- Seals the joint between a motor's rear bracket and its encoder cover, to IP55.
- Datum: motor axis, on the bracket's face.
- Both parts are 85.4 mm square here, with 14 mm corner channels (root R6.8, edges R3.7). Nothing may stand out past them, as tape goes round the joint.
- A round deck, 77.6 across and 1.5 high, stands up from the bracket inside the joint.
- The cover's wall is 3.1 thick at the flats.
- Four M3 screws at (±23, ±37) press the joint together.
- Four pockets for the heads of the motor's tie screws, 8 mm across, open in the bracket's face at (±37, ±23). The gasket must seal outside them.
- Oil mist, about 90 °C.
- One a motor, 20,000 a year.

The joint is flat and sees oil mist at 90 °C, so a sheet of nitrile rubber will do, cut on a steel-rule die. A moulded ring would need a groove, for which a 3.1 mm wall has no room.

The outside follows the two parts, but lies 0.6 mm inside them all round, as the rubber spreads when the screws are tightened. At full size, squeezed from 0.5 to 0.4 mm, the 3.1 mm of rubber under the wall would spread by 3.1 × 0.1 / 0.4 = 0.8 mm, so about 0.4 mm would stand out all round and lift the tape. The gasket can also shift by 0.2 mm on its screws. Drawn in, the 2.5 mm left under the wall spreads by 0.3 mm to each side, so even a shifted gasket stays 0.1 mm inside the two parts there. The opening is 78.4 mm across, 0.4 mm clear of the deck all round, which centres the gasket while the cover goes on. That leaves a band 2.9 mm wide at the flats, with 2.5 mm of it under the wall. The weak spots are the four pockets: outside them the rubber seals on only 1.1 mm.

The sheet is 0.5 mm thick and is meant to be squeezed to 0.4. Holes of 3.4 mm pass the screws, with 2.7 mm of rubber left toward the opening.

The model, in build123d:

```python
"""Cover gasket."""

import math
from build123d import *

FRAME = 86
CHANNEL, CHANNEL_R, EDGE_R = 14, 6.5, 4  # corner channels that let a key reach the mounting screws
DRAFT = 0.6
CORE_DRAFT = 2
LEAD_IN = 0.4
EAR = (37, 23)  # middle of each of the eight ears beside the channels
TIE_SPOTS = [(a * EAR[0], b * EAR[1]) for a in (1, -1) for b in (1, -1)]
COVER_SPOTS = [(y, x) for x, y in TIE_SPOTS]
CLEAR = {2.5: 2.9, 3: 3.4, 4: 4.5, 6: 6.6}  # ISO 273 medium
REAR_L = 29.5
DECK_D = 77.6
COVER_GASKET_T = 0.5
DRAW_IN = 0.6  # keeps the outside within the two parts: 0.4 for the spread of squeezed rubber, 0.2 for play on the screws


def slope(length, degrees=CORE_DRAFT):
    return length * math.tan(math.radians(degrees))


def discs(z, diameter, spots=((0, 0),)):
    with BuildSketch(Plane.XY.offset(z), mode=Mode.PRIVATE) as sketch:
        with Locations(*spots):
            Circle(diameter / 2)
    return sketch.sketch


def body_outline(z=0, inset=0):
    """The square with its four corner channels."""
    side = FRAME - 2 * inset
    with BuildSketch(Plane.XY.offset(z), mode=Mode.PRIVATE) as outline:
        Rectangle(side, side - 2 * CHANNEL)
        Rectangle(side - 2 * CHANNEL, side)
        fillet(outline.vertices().sort_by_distance((0, 0, 0))[4:], EDGE_R - inset)
        fillet(outline.vertices().sort_by_distance((0, 0, 0))[:4], CHANNEL_R + inset)
    return outline.sketch


with BuildPart() as gasket:
    with BuildSketch():
        add(body_outline(0, slope(REAR_L, DRAFT) + DRAW_IN))
        Circle(DECK_D / 2 + LEAD_IN, mode=Mode.SUBTRACT)
        add(discs(0, CLEAR[3], COVER_SPOTS), mode=Mode.SUBTRACT)
    extrude(amount=COVER_GASKET_T)

result = gasket.part
```
